The leg servos of a 10 kg walking robot need moving air, so a bought fan of 40 x 40 x 10 mm and 14 g, with holes 32 mm square for 4.2 mm tapping screws, must be held behind a servo's tail, with fingers and loose cables kept out of its blades. Measured from the output axis toward the tail, the servo ends at 65 mm and has M2.5 threads at 61.5 mm, 12.5 mm either side of the centre line, on both flat sides; a 2 mm frame plate with clear holes lies on each side, 50 mm over the pair, and both plates are cut away from 66 to 79 mm over a width of 48 mm, and out to one edge, so that a guard can slide in. Up to 57 mm from the axis, the servo's caps stand 0.4 mm proud of the plates. The robot works indoors and falls often, at about 3 g, and 120 of these are needed a year.

The job is to hold a light fan and let air through, so 1 mm aluminium 5052-H32 is enough, laser-cut and folded into a channel.

The web's outer face is 77 mm from the axis: 65 for the servo, 1 of air gap, 10 of fan and 1 of sheet. At 44 mm wide it passes the 48 mm openings with 2 mm on each side.

The legs are 50.4 mm apart inside, 0.2 mm a side over the frame plates. They end at 57.5 mm, just past 2.7 mm holes over the servo's own tail threads, so the guard needs no other fixing.

The web has 52 holes of 3 mm at 4.2 mm pitch. They keep fingers out and open about 370 mm², with 1.2 mm of metal between neighbours. Four 4.5 mm holes at the corners match the fan's pattern.

The model, in CadQuery:

```python
"""Fan guard."""

import math
import cadquery as cq

SHEET = 2
M25_CLEAR = 2.7
FORK_PLAY = 0.2  # a side
LEG_CAP_TAIL = 57
LEG_FLANGE_Z = 23
LEG_FLANGE_TAIL = 65
LEG_TAIL_X = 61.5
LEG_TAIL_Y = 12.5
FAN, FAN_T = 40, 10  # 40 mm fan, on tapping screws
FAN_PITCH = 32
FAN_SCREW = 4.2
GUARD, FAN_GAP = 1, 1
GUARD_X = LEG_FLANGE_TAIL + FAN_GAP + FAN_T + GUARD
GUARD_W, GUARD_HOLE, GUARD_PITCH = 44, 3, 4.2

LEG_TAILS = [(LEG_TAIL_X, s * LEG_TAIL_Y) for s in (1, -1)]


def make_fan_guard():
    """Origin on the servo's output axis, midway between its flat sides; x runs toward the tail, z along the axis."""
    out, start = LEG_FLANGE_Z + SHEET + FORK_PLAY + GUARD, LEG_CAP_TAIL + 0.5
    length = GUARD_X - start
    inside = (
        cq.Workplane("XY", origin=(start, 0, 0))
        .box(length - GUARD, GUARD_W, 2 * (out - GUARD), centered=(False, True, True))
        .edges("|Y and >X")
        .fillet(GUARD)
    )
    guard = (
        cq.Workplane("XY", origin=(start, 0, 0))
        .box(length, GUARD_W, 2 * out, centered=(False, True, True))
        .edges("|Y and >X")
        .fillet(2 * GUARD)
        .cut(inside)
        .edges("|Z and <X")
        .fillet(3)
    )
    guard = guard.faces(">Z").workplane(origin=(0, 0, 0)).pushPoints(LEG_TAILS).hole(M25_CLEAR)

    steps = [(i - 3.5) * GUARD_PITCH for i in range(8)]
    grid = [(y, z) for y in steps for z in steps if math.hypot(y, z) < FAN / 2 - 2]
    return (
        guard.faces(">X")
        .workplane(origin=(0, 0, 0))
        .pushPoints(grid)
        .hole(GUARD_HOLE, GUARD)
        .faces(">X")
        .workplane(origin=(0, 0, 0))
        .rarray(FAN_PITCH, FAN_PITCH, 2, 2)
        .hole(FAN_SCREW + 0.3, GUARD)
    )


result = make_fan_guard()
```
